The part turns hand force into clamping force in a bench vise. Measure everything from the thrust face, where it pushes the moving jaw backwards.

- Jaw: a 2 mm thrust washer, 25 × 35 mm, in a 48 mm recess, then a wall 28 mm thick bored 24 mm. Above the axis the casting reaches about 20 mm ahead.
- Collar behind the wall: bore 24, outside 38, length 20, centred 40 mm behind. Its M8 × 8 set screw should end flush; allow 2 mm of adjustment each way for wear.
- Fixed nut, 7/8-6 Acme, 56 mm long. Closed, it lies 102 to 158 mm behind; the jaw opens 150 mm.
- Handle: a sliding 16 mm bar with 24 mm balls.

Normal torque is 44 N·m, giving up to 11.6 kN of pull; abuse doubles both. The thread is greased, with some filings about. Everything behind the thrust face must pass through wall and collar from the front. Yearly need: 2,000.

A large head on a slim shaft: turned from 58 mm bar, about 85% of the shaft's section would become chips. At 2,000 a year it is forged in C45 with its head, then turned, threaded and cross-drilled.

- The ball head is 58 mm, with a 16.5 mm hole 56 mm ahead of the thrust face. The handle's balls swing about 24 mm clear of the casting.
- A 46 mm flange presses on the washer.
- The journal is 23.9 mm, larger than the 22.2 mm thread, so wall and collar pass over the thread.
- A waist in the journal, 22 mm across and 12 long, seats the set screw: (38 − 22)/2 = 8 mm, so it ends flush, with 2 mm to spare each way.
- The thread runs from 95 to 309 mm behind, which covers the whole nut at both ends of travel.

The weakest section is the 17.3 mm relief. The pull gives 11.6 kN / 235 mm² = 49.3 MPa. The torque, if flange friction takes none of it, adds a shear of 16 × 44,000 / (π × 17.3³) = 43.3 MPa. Together that is √(49.3² + 3 × 43.3²) = 90 MPa, or 180 under abuse. Normalised C45 yields at about 305 MPa, so the relief holds with a factor of 1.7.

The model, in CadQuery:

```python
"""Main screw."""

import math
import cadquery as cq

END_PLAY = 0.1  # of the screw, whose collar is set on a feeler
WALL_X = 58
NOSE_X = 86
FLANGE_D, NECK_D, NECK_R, HEAD_D, HEAD_AT = 46, 43, 28, 58, 56
THREAD_D, THREAD_ROOT, PITCH, THREAD_TIP, THREAD_ANGLE = 22.2, 17.5, 25.4 / 6, 1.6, 29  # 7/8-6 Acme, right hand
SCREW_L, THREAD_L, RELIEF_D, RELIEF_L, JOURNAL_D, JOURNAL_L = 309, 214, 17.3, 9, 24, 52
WASHER_T = 2
COLLAR_D = 38
COLLAR_L = 20
SET_L = 8
WAIST_D, WAIST_L = COLLAR_D - 2 * SET_L, 12  # the set screw's seat in the journal, long enough to take up wear
COLLAR_AT = WALL_X - END_PLAY - COLLAR_L / 2 - NOSE_X - WASHER_T
BAR_HOLE = 16.5


def shaft(bore):
    """Radius of what runs in a bore: the play comes off the shaft."""
    return bore / 2 - 0.05


def acme_grooves(root_d, crest_d, start, length):
    """The thread's groove along z, a turn apiece; it crosses +x at z = start."""
    root, mouth = root_d / 2, crest_d / 2 + math.copysign(0.3, crest_d - root_d)
    wide = THREAD_TIP / 2 + abs(mouth - root) * math.tan(math.radians(THREAD_ANGLE / 2))
    path = cq.Wire.makeHelix(PITCH, PITCH, root)
    turn = (
        cq.Workplane("XZ")
        .polyline([(root, THREAD_TIP / 2), (mouth, wide), (mouth, -wide), (root, -THREAD_TIP / 2)])
        .close()
        .sweep(cq.Workplane(obj=path), isFrenet=True)
        .val()
    )
    return cq.Workplane().newObject(
        [turn.moved(cq.Location((0, 0, start + k * PITCH))) for k in range(-1, int(length / PITCH) + 2)]
    )


def screw_neck():
    """The hollow between flange and ball, as (radius, z): the flange's edge, the arc's centre, and where it runs into the ball."""
    out, span = NECK_D / 2 + NECK_R, HEAD_D / 2 + NECK_R
    back, share = math.sqrt(span**2 - out**2), HEAD_D / 2 / span
    edge = HEAD_AT - back - math.sqrt(NECK_R**2 - (out - FLANGE_D / 2) ** 2)
    return (FLANGE_D / 2, edge), (out, HEAD_AT - back), (out * share, HEAD_AT - back * share)


r, relief, journal, end = THREAD_D / 2, RELIEF_D / 2, shaft(JOURNAL_D), THREAD_L - SCREW_L
waist, rear, front = WAIST_D / 2, COLLAR_AT - WAIST_L / 2, COLLAR_AT + WAIST_L / 2

rod = (
    cq.Workplane("XZ")
    .polyline([(0, -SCREW_L), (relief, -SCREW_L), (r, r - relief - SCREW_L), (r, end), (0, end)])
    .close()
    .revolve(360, (0, 0, 0), (0, 1, 0))
    .cut(acme_grooves(THREAD_ROOT, THREAD_D, -SCREW_L, THREAD_L))
)

neck_start, neck_centre, neck_end = screw_neck()
part = (
    cq.Workplane("XZ")
    .moveTo(*neck_start)
    .threePointArc((NECK_D / 2, neck_centre[1]), neck_end)
    .threePointArc((HEAD_D / 2, HEAD_AT), (0, HEAD_AT + HEAD_D / 2))
    .polyline(
        [(0, end), (relief, end), (relief, end + RELIEF_L), (r, end + RELIEF_L), (r, -JOURNAL_L - 2),
         (journal, -JOURNAL_L), (journal, rear), (waist, rear), (waist, front), (journal, front), (journal, 0), (FLANGE_D / 2, 0)],
        includeCurrent=True,
    )
    .close()
    .revolve(360, (0, 0, 0), (0, 1, 0))
)
bar_hole = cq.Workplane("YZ", origin=(0, 0, HEAD_AT)).circle(BAR_HOLE / 2).extrude(HEAD_D, both=True)

result = part.cut(bar_hole).union(rod)
```
